This shaft carries the drive for a robot's last axis through its hollow pitch joint. It is needed 400 times a year.

Positions are along the shaft from the point where it crosses the last axis:

- Toothed pulley, 10 mm bore, 3 mm key: −113 to −100.
- Spacer tube, 12 mm bore: −100 to −28.
- Ball bearing, 12 × 24 × 6: −28 to −22.
- Mitre gear, 12 mm bore, 4 mm key: 10 to 28, then a 2 mm shim.
- Second such bearing: 30 to 36, with a cover just beyond.

Pulley, spacer and first bearing must be clamped as one stack. The narrowest passage round the spacer is 17 mm.

Torque peaks at 0.7 N m at 5,000 rpm, in both directions. The belt pulls sideways with about 100 N. Bearings and gear must run true to each other.

Bending governs. The belt's 100 N acts 81 mm outside the first bearing, which gives 8 N m and about 50 MPa in a 12 mm shaft. Torque adds only a few MPa. C45 takes this turning load with margin.

The shaft is turned, 148 mm long. A 15 mm collar between −22 and 10 is the stop for both sides: the first bearing rests on one end and the mitre gear on the other. An M4 thread in the pulley's end clamps pulley, spacer and bearing against it. The shaft stops 0.5 mm short of the pulley's face, so the screw presses on the pulley.

Both bearing seats are ground in one holding, so they share an axis. Under the spacer the shaft is relieved to 11.8 mm, which lets the bearing slide on freely up to its seat. Two round-ended key seats are milled.

CAD program (build123d, mm):

```python
"""Cross shaft."""

import math
from types import SimpleNamespace as Sizes
from typing import NamedTuple
from build123d import *

def under(z, x=0, y=0):
    return Plane((x, y, z), (1, 0, 0), (0, 0, -1))


def front(x, z=0):
    return Plane((x, 0, z), (0, 1, 0), (1, 0, 0))


def tangents(circles, grow=0):
    """An outline is a band laid anticlockwise round circles (x, y, r); r < 0 is a hollow corner. Gives each straight run: start, end, outward angle."""
    runs = []
    for (ax, ay, ar), (bx, by, br) in zip(circles, circles[1:] + circles[:1]):
        out = math.atan2(by - ay, bx - ax) - math.acos((ar - br) / math.hypot(bx - ax, by - ay))
        nx, ny = math.cos(out), math.sin(out)
        runs.append(((ax + (ar + grow) * nx, ay + (ar + grow) * ny), (bx + (br + grow) * nx, by + (br + grow) * ny), out))
    return runs


class Facing(NamedTuple):
    """A machined face: all stock over the plane goes, inside the outline."""
    plane: Plane
    outline: list
    stock: float


class Bore(NamedTuple):
    """A round seat that goes in from the plane, with a lead-in."""
    plane: Plane
    d: float
    depth: float
    lead: float = 0


class Holes(NamedTuple):
    """Holes that go in from the plane. kind: clear, blind, tapped (blind), tapped through, reamed, or reamed blind. sunk: (diameter, height) of a counterbore or spot face over the plane."""
    plane: Plane
    points: list
    d: float
    depth: float
    kind: str = "clear"
    sunk: tuple = None
    pitch: float = None


class Groove(NamedTuple):
    """The groove in a face for an O-ring of that inside diameter."""
    plane: Plane
    d: float


class Round(NamedTuple):
    """A turned piece along z from start: the steps (diameter, up to z) of its outside and of its bore. cone: (length, small diameter) at its upper end."""
    start: float
    outside: list
    inside: list = []
    cone: tuple = None


PITCH = {3: 0.5, 4: 0.7, 5: 0.8, 6: 1, 8: 1.25, 10: 1.5, 12: 1.75, 16: 2, 20: 2.5}
DRILL_POINT = 140
REAMED = 0.2  # left in a hole for the reamer
BREAK = 0.5  # chamfer on turned edges
FACE_SEAL = Sizes(cord=2, wide=2.6, deep=1.5)  # O-rings between two faces, squeezed by a quarter
MITRE = Sizes(module=1.5, teeth=20, face=6, bore=12, hub=24, nose=10, back=28, key=4)  # nose and back: from the apex
BEARING = Sizes(bore=12, outside=24, width=6, inner=15.8, balls=18, ball=3.2, seat=24.02)  # 6901, which slides in its H7 seat
WRIST_FAR_Y = 38
WRIST_FLOOR_Y = -22
TWIST_PULLEY_Y, TWIST_PULLEY_BORE, NEAR_BEARING_Y = -100, 10, WRIST_FLOOR_Y - BEARING.width
CROSS_SHAFT = Round(TWIST_PULLEY_Y - 12.5, [(TWIST_PULLEY_BORE - 0.02, TWIST_PULLEY_Y + 1), (11.8, NEAR_BEARING_Y + 0.5), (BEARING.bore, WRIST_FLOOR_Y), (15, MITRE.nose), (BEARING.bore, WRIST_FAR_Y - 2.5)])
CROSS_KEYS = [(TWIST_PULLEY_Y - 6.3, 3, 10, 10), (MITRE.back - 9, MITRE.key, 10, MITRE.bore)]  # middle, width, length, shaft
CROSS_END_HOLE = Holes(under(CROSS_SHAFT.start), [(0, 0)], 4, 10, "tapped")


def outline(circles, grow=0):
    """The face inside a band round the circles."""
    if len(circles) == 1:
        (x, y, r), = circles
        return Face(Wire([Edge.make_circle(r + grow, Plane((x, y, 0)))]))
    runs, edges = tangents(circles, grow), []
    for (x, y, r), (_, start, before), (end, onward, after) in zip(circles, runs[-1:] + runs, runs):
        middle = before + ((after - before) % math.tau - math.tau * (r < 0)) / 2
        edges += [Edge.make_three_point_arc(start, (x + (r + grow) * math.cos(middle), y + (r + grow) * math.sin(middle)), end), Edge.make_line(end, onward)]
    return Face(Wire(edges))


def block(plane, circles, length, draft=0, edge=0, grow=0):
    """An outline drawn out of the plane, with draft, its far edge rounded."""
    with BuildPart() as made:
        with BuildSketch(plane):
            add(outline(circles, grow))
        extrude(amount=length, taper=draft)
        if edge:
            fillet(made.faces().sort_by(Axis(plane.origin, plane.z_dir))[-1].edges(), edge)
    return made.part


def spun(points, plane=Plane.XY):
    """A half section (r, z) turned about the plane's normal."""
    with BuildPart() as made:
        with BuildSketch(Plane(plane.origin, plane.x_dir, -plane.y_dir)):
            add(Face(Wire.make_polygon(points)))
        revolve(axis=Axis(plane.origin, plane.z_dir))
    return made.part


def drilled_depth(holes):
    """A blind thread is drilled three pitches deeper than it is tapped, and a blind pin hole 1 deeper than it is reamed."""
    return holes.depth + (3 * (holes.pitch or PITCH[holes.d]) if holes.kind == "tapped" else 1)


def cutters(feature):
    """What a machining feature takes away."""
    if isinstance(feature, Facing):
        return [block(feature.plane, feature.outline, feature.stock + 1)]
    if isinstance(feature, Groove):
        inner, outer = ((feature.d + FACE_SEAL.cord + side * FACE_SEAL.wide) / 2 for side in (-1, 1))
        return [spun([(inner, 0), (inner, -FACE_SEAL.deep), (outer, -FACE_SEAL.deep), (outer, 0)], feature.plane)]
    r, depth = feature.d / 2, feature.depth
    if isinstance(feature, Bore):
        mouth = [(r + feature.lead, 0), (r, -feature.lead)] if feature.lead else [(r, 0)]
        return [spun([(0, 0), *mouth, (r, -depth), (0, -depth)], feature.plane)]
    mouth = [(0, feature.sunk[1] + 1), (feature.sunk[0] / 2, feature.sunk[1] + 1), (feature.sunk[0] / 2, 0)] if feature.sunk else [(0, 0)]
    floor = [(0, -depth - (feature.kind == "blind") * r / math.tan(math.radians(DRILL_POINT / 2)))]
    if feature.kind in ("tapped", "reamed blind"):
        core, deep = r - ((feature.pitch or PITCH[feature.d]) if feature.kind == "tapped" else REAMED) / 2, drilled_depth(feature)
        floor = [(core, -depth), (core, -deep), (0, -deep - core / math.tan(math.radians(DRILL_POINT / 2)))]
    hole = spun([*mouth, (r, 0), (r, -depth), *floor])
    return [hole.moved(feature.plane.location * Pos(x, y)) for x, y in feature.points]


def machine(*features):
    """Cuts the features from the part that is being built."""
    add([tool for feature in features for tool in cutters(feature)], mode=Mode.SUBTRACT)


def half_section(piece):
    """The corners (r, z) of a turned piece, its outer edges broken."""
    def side(steps):
        starts = [piece.start, *(z for _, z in steps[:-1])]
        return [point for (d, z), z0 in zip(steps, starts) for point in ((d / 2, z0), (d / 2, z))]
    corners = side(piece.outside) + side(piece.inside or [(0, piece.outside[-1][1])])[::-1]
    for k, (a, b) in enumerate(zip(corners, corners[1:])):
        if a[1] == b[1] and 0 < a[0] - b[0] < BREAK and k < 2 * len(piece.outside) - 1:  # a slight step down from a seat is its lead-in cone
            corners[k + 1] = (b[0], b[1] + 1)
        elif a[1] == b[1] and 0 < b[0] - a[0] < BREAK and k < 2 * len(piece.outside) - 1:
            corners[k] = (a[0], a[1] - 1)
    if piece.cone:
        (length, small), k = piece.cone, 2 * len(piece.outside) - 1
        corners[k:k + 1] = [(corners[k][0], corners[k][1] - length), (small / 2, corners[k][1])]
    out = []
    for a, b, c in zip(corners[-1:] + corners, corners, corners[1:] + corners[:1]):
        before, after = math.dist(a, b), math.dist(b, c)
        outer = (b[0] - a[0]) * (c[1] - b[1]) - (b[1] - a[1]) * (c[0] - b[0]) > 0.5 * before * after
        if outer and b[0] > 0 and min(before, after) > 2.5 * BREAK:
            out += [tuple(p + (q - p) * BREAK / length for p, q in zip(b, end)) for end, length in ((a, before), (c, after))]
        else:
            out.append(b)
    return out


def key_seat(width):
    """DIN 6885: depth of the seat in the shaft."""
    return {3: 1.8, 4: 2.5, 5: 3, 6: 3.5}[width]


def key_seats(keys):
    """Seats for round-ended keys, on the +x side of a shaft."""
    return [Facing(front(shaft / 2 - key_seat(width), middle), [(0, side * (length - width) / 2, width / 2) for side in (-1, 1)], key_seat(width)) for middle, width, length, shaft in keys]


with BuildPart() as shaft:
    add(spun(half_section(CROSS_SHAFT)))
    machine(*key_seats(CROSS_KEYS), CROSS_END_HOLE)

result = shaft.part
```
